Two lids of a control cabinet meet in a seam across its roof, and this bar supports the seam from below. The cabinet's walls are 620 mm apart inside. Their top flanges reach 33 mm inward, with a 5 mm bend radius underneath, and the bar comes against their undersides. Measured from the seam, a camera column's back face is 34 mm in front. The lids' M5 screws stand 16 mm before and behind the seam, at 167 and 32 mm left and 143 mm right of the cabinet's middle, and a foam seal lies between bar and lids. Someone leaning on the roof may put 300 N on it. Yearly need: 60.

The bar needs a flat top for the seal and some depth against bending, which is a channel with its flanges down. I bend it from 2 mm DC01 sheet, 64 mm wide and 25 mm deep. That width carries both screw rows and a broad seal, and leaves 2 mm to the column.

Its length is 609 mm. Each end stops 5.5 mm short of the wall, clear of the flange's inner bend, and still laps 27.5 mm under the flange for welding.

Between the flanges it spans 554 mm, so 300 N in the middle gives 42 N m. The channel's section modulus is about 660 mm³, so the stress is 63 MPa. Six 6.4 mm holes take self-clinching M5 nuts, because nobody can hold a loose nut under a closed roof.

CAD program (build123d, mm):

```python
"""Roof bar. The cabinet's middle is x = 0, its right toward +x; the seam lies at y = 288, the column toward -y, and the bar's top at z = 966."""

import math
from build123d import *

CUT = Mode.SUBTRACT
CLINCH = {4: (5.4, 7.9, 2), 5: (6.4, 8.7, 2), 6: (8.7, 11, 4)}  # self-clinching nuts: hole, body, height


def grid(us, vs):
    return [(u, v) for u in us for v in vs]


def shifted(points, centre):
    return [(u + centre[0], v + centre[1]) for u, v in points]


TRAY_X = (70, 694)
TRAY_T = 2
TRAY_TOP = 968
TRAY_MID, TRAY_W = sum(TRAY_X) / 2, TRAY_X[1] - TRAY_X[0]
LID_SEAM = 288
ROOF_BAR = (64, 25)
SEAM_SCREWS = grid((215, 350, 525), (LID_SEAM - 16, LID_SEAM + 16))
AXES = {"x": Vector(1, 0, 0), "y": Vector(0, 1, 0), "z": Vector(0, 0, 1)}


def level(axis, at):
    return {"x": Plane.YZ.offset(at), "y": Plane.XZ.offset(-at), "z": Plane.XY.offset(at)}[axis]


def spot(axis, point, at):
    return level(axis, at).from_local_coords(point)


def outline(points):
    """A closed outline through (u, v) or (u, v, corner radius)."""
    edges, ends = [], []
    for before, here, after in zip(points[-1:] + points[:-1], points, points[1:] + points[:1]):
        p = Vector(*here[:2])
        back, on = (Vector(*before[:2]) - p).normalized(), (Vector(*after[:2]) - p).normalized()
        radius, half = here[2] if len(here) > 2 else 0, math.radians(back.get_angle(on)) / 2
        ends.append((p + back * radius / math.tan(half), p + on * radius / math.tan(half)))
        if radius:
            edges.append(Edge.make_three_point_arc(ends[-1][0], p + (back + on).normalized() * (radius / math.sin(half) - radius), ends[-1][1]))
    edges += [Edge.make_line(a[1], b[0]) for a, b in zip(ends, ends[1:] + ends[:1]) if (a[1] - b[0]).length > 1e-6]
    return Face(Wire(edges))


def span(u0, u1, v0, v1, radius=0):
    return [(u0, v0, radius), (u1, v0, radius), (u1, v1, radius), (u0, v1, radius)]


def plate(width, height, radius=0, centre=(0, 0)):
    return span(centre[0] - width / 2, centre[0] + width / 2, centre[1] - height / 2, centre[1] + height / 2, radius)


def prism(axis, shape, start, end, mode=Mode.ADD, taper=0):
    face = level(axis, start) * (outline(shape) if isinstance(shape, list) else shape)
    return extrude(face, abs(end - start), AXES[axis] * math.copysign(1, end - start), taper=taper, mode=mode)


def rounds(axis, points, d, start, end, mode=Mode.ADD):
    with BuildSketch(level(axis, min(start, end))) as circles:
        with Locations(*points):
            Circle(d / 2)
    return extrude(circles.sketch, abs(end - start), AXES[axis], mode=mode)


def drill(axis, points, d, start, end):
    rounds(axis, points, d, start, end, CUT)


def bent(path, thick, radius=None):
    """The section of a sheet that lies to the left of a path, with its bends."""
    radius, points = radius or thick, [Vector(*p) for p in path]
    ways = [(b - a).normalized() for a, b in zip(points, points[1:])]
    near, far = [], []
    for k, p in enumerate(points):
        a, b = ways[max(k - 1, 0)], ways[min(k, len(ways) - 1)]
        q, turn = p + Vector(-a.Y - b.Y, a.X + b.X) * thick / (1 + a.dot(b)), round(a.cross(b).Z, 6)
        near.append((p.X, p.Y, (radius + thick * (turn > 0)) * bool(turn)))
        far.append((q.X, q.Y, (radius + thick * (turn < 0)) * bool(turn)))
    return near + far[::-1]


def pan(axis, at, way, points, thick, flanges, radius=None):
    """A sheet with an anticlockwise outline, its outside at `at`; flanges {edge: height} are folded square toward `way`."""
    radius, points = radius or thick, [Vector(*p) for p in points]
    ways = [(b - a).normalized() for a, b in zip(points, points[1:] + points[:1])]
    back = [(radius + thick) * (k in flanges) for k in range(len(points))]
    flat = [p + (ways[k] * back[k - 1] - ways[k - 1] * back[k]) / ways[k - 1].cross(ways[k]).Z for k, p in enumerate(points)]
    prism(axis, [(p.X, p.Y) for p in flat], at, at + way * thick)
    for k, height in flanges.items():
        a, b = (spot(axis, p, at) for p in (flat[k], flat[(k + 1) % len(flat)]))
        out, along = spot(axis, flat[k] + Vector(ways[k].Y, -ways[k].X), at) - a, (b - a).normalized()
        before, after = (thick * (j in flanges and ways[j].dot(ways[k]) > 0.1) for j in ((k - 1) % len(flat), (k + 1) % len(flat)))  # reliefs at blunt corners
        section = outline(bent([(0, 0), (back[k], 0), (back[k], height)], thick, radius))
        extrude(Plane(a + along * before, out, out.cross(AXES[axis] * way)) * section, (b - a).length - before - after, along)


CABINET_HALF = TRAY_W / 2 - TRAY_T

top = TRAY_TOP - TRAY_T
with BuildPart() as bar:
    pan("z", top, -1, [p[:2] for p in plate(2 * CABINET_HALF - 11, ROOF_BAR[0], 0, (0, LID_SEAM))], TRAY_T, {0: ROOF_BAR[1], 2: ROOF_BAR[1]})
    drill("z", shifted(SEAM_SCREWS, (-TRAY_MID, 0)), CLINCH[5][0], top - TRAY_T, top)

result = bar.part
```
